On a back-support exoskeleton, this piece carries the load of the left thigh from the hip joint to the foot of the back strut, and flexes a little. Datum: the centre of the strut clamp's downward socket mouth.

- Socket: upright, 40 mm deep, in a shank 14 × 17 mm, bored to suit. A 3 mm cross pin runs fore and aft, 32 mm above the mouth.
- Hip joint: an upright face with a fore-and-aft groove 16 mm wide and 1.2 mm deep. Its floor is 69.2 mm outward and its centre 99 mm below. Two M5 screws enter from the inner side, 30 and 54 mm forward.
- A collar holds the piece on the socket's axis from 42 to 60 mm below the mouth.
- A sleeve of 29 mm bore passes over the outward turn, its centre line curving at 45 mm radius from 54 mm down.
- Moment: 22 N m at the mouth and 15 N m at the hip in a normal lift; 32 and 22 N m at worst.
- 220,000 lifts; 40 pieces a year.

The moment at the socket's mouth sets the diameter. In 8 mm round spring steel, 22 N m gives 440 MPa and 32 N m about 640 MPa. At 7 mm the worst case would be 950 MPa, above the 860 MPa that peened steel should last at.

The rod drops straight through the collar, turns outward at 28 mm radius inside the sleeve, then forward at 18 mm radius into the groove. The last 40 mm are pressed flat to 3.2 × 15.7 mm, which keeps the round rod's area and fills the 16 mm groove, so the groove stops it turning. Two 5.3 mm holes take the screws. The rod's outer side stays flush with the flat, so the round part needs no step.

The cross-pin hole is 6 mm from the upper end, deep in the socket, where the moment has died away. Bending, pressing and drilling come before hardening, and peening after it; black zinc flake comes last.

The model, in FreeCAD:

```python
"""Elbow rod left. The origin is the centre of its upper end, 38 mm above the socket's mouth; z points down, and x outward, turned 8 degrees to the rear."""

from math import cos, radians, sin
import FreeCAD as App
import Part
from FreeCAD import Vector

HIP_X, HIP_Y, HIP_Z = 153, 25, 289  # the hip joint's grooved face, and its pivot, which stands behind the widest part of the pelvis
STRUT_X, STRUT_Y, CLAMP_Z = 85, -17, HIP_Z + 166
ELBOW_D = 8
FLAT_L, FLAT_T, FLAT_W, FLAT_RUN = 40, 0.4 * ELBOW_D, 1.96 * ELBOW_D, 1.2 * ELBOW_D
FLAT_HOLES = (8, 32)
CORE_HOLE = 5.3
CROSS_HOLE = 3.2
GROOVE_H = 1.2
ELBOW_Z, ELBOW_HEADING, ELBOW_R, KNUCKLE_R = HIP_Z + 25, -8, 28, 18
ELBOW_TOP, CROSS_PIN_AT = CLAMP_Z - 4, 6
LEAD_IN = 0.3  # the chamfer of bores, pins and rod ends


def polar(radius, angle):
    return radius * cos(radians(angle)), radius * sin(radians(angle))


ELBOW_RUN = (HIP_X + GROOVE_H - ELBOW_D / 2 - STRUT_X - KNUCKLE_R * (1 - sin(radians(ELBOW_HEADING)))) / cos(radians(ELBOW_HEADING)) - ELBOW_R
KNUCKLE_Y = STRUT_Y + polar(ELBOW_R + ELBOW_RUN, ELBOW_HEADING)[1] + polar(KNUCKLE_R, ELBOW_HEADING)[0]
ELBOW_RISE = ELBOW_TOP - ELBOW_Z - ELBOW_R
ELBOW_LAST = HIP_Y + FLAT_L / 2 - KNUCKLE_Y


def hammered_end():
    """A rod's end pressed flat toward +x, from z = 0 to where it is round again, with its two screw holes."""
    x0, x1, y = ELBOW_D / 2 - FLAT_T, ELBOW_D / 2, FLAT_W / 2
    flat = Part.makePolygon([
        Vector(x0, -y, FLAT_L),
        Vector(x1, -y, FLAT_L),
        Vector(x1, y, FLAT_L),
        Vector(x0, y, FLAT_L),
        Vector(x0, -y, FLAT_L),
    ])
    circle = Part.makeCircle(ELBOW_D / 2, Vector(0, 0, FLAT_L + FLAT_RUN))
    circle.rotate(Vector(0, 0, 0), Vector(0, 0, 1), 45)
    end = Part.makeLoft([flat, Part.Wire([circle])], True, False)
    end = end.fuse(Part.makeBox(FLAT_T, FLAT_W, FLAT_L, Vector(x0, -y, 0)))
    for z in FLAT_HOLES:
        end = end.cut(Part.makeCylinder(CORE_HOLE / 2, 2 * ELBOW_D, Vector(-ELBOW_D, 0, z), Vector(1, 0, 0)))
    return end


def make_elbow_rod_right():
    """Carries half as much again as the hip's moment where it leaves the clamp."""
    # The centre line starts at the origin along z, bends toward x, then toward -y
    level = ELBOW_RISE + ELBOW_R
    bend_start = Vector(0, 0, ELBOW_RISE)
    across, up = polar(ELBOW_R, 45)
    bend_mid = Vector(ELBOW_R - across, 0, ELBOW_RISE + up)
    bend_end = Vector(ELBOW_R, 0, level)

    knuckle = Vector(ELBOW_R + ELBOW_RUN, -KNUCKLE_R, level)
    knuckle_start = knuckle + Vector(0, KNUCKLE_R, 0)
    knuckle_mid = knuckle + Vector(*polar(KNUCKLE_R, (90 + ELBOW_HEADING) / 2), 0)
    knuckle_end = knuckle + Vector(*polar(KNUCKLE_R, ELBOW_HEADING), 0)

    round_end = knuckle_end + Vector(*polar(ELBOW_LAST - FLAT_L - FLAT_RUN, ELBOW_HEADING - 90), 0)
    tip = knuckle_end + Vector(*polar(ELBOW_LAST, ELBOW_HEADING - 90), 0)

    path = Part.Wire([
        Part.LineSegment(Vector(0, 0, 0), bend_start).toShape(),
        Part.Arc(bend_start, bend_mid, bend_end).toShape(),
        Part.LineSegment(bend_end, knuckle_start).toShape(),
        Part.Arc(knuckle_start, knuckle_mid, knuckle_end).toShape(),
        Part.LineSegment(knuckle_end, round_end).toShape(),
    ])
    profile = Part.Wire([Part.makeCircle(ELBOW_D / 2)])
    rod = path.makePipeShell([profile], True, False)
    rod = rod.makeChamfer(LEAD_IN, [e for e in rod.Edges if e.BoundBox.ZMax < 0.01])

    end = hammered_end()
    turn = App.Rotation(Vector(0, 0, 1), ELBOW_HEADING) * App.Rotation(Vector(1, 0, 0), -90)
    rod = rod.fuse(end.transformed(App.Placement(tip, turn).toMatrix())).removeSplitter()

    axis = Vector(*polar(1, ELBOW_HEADING - 90), 0)
    cross_hole = Part.makeCylinder(CROSS_HOLE / 2, 2 * ELBOW_D, Vector(0, 0, CROSS_PIN_AT) - axis * ELBOW_D, axis)
    return rod.cut(cross_hole)


part = make_elbow_rod_right()

result = part.mirror(Vector(0, 0, 0), Vector(0, 1, 0))
Part.show(result)
```
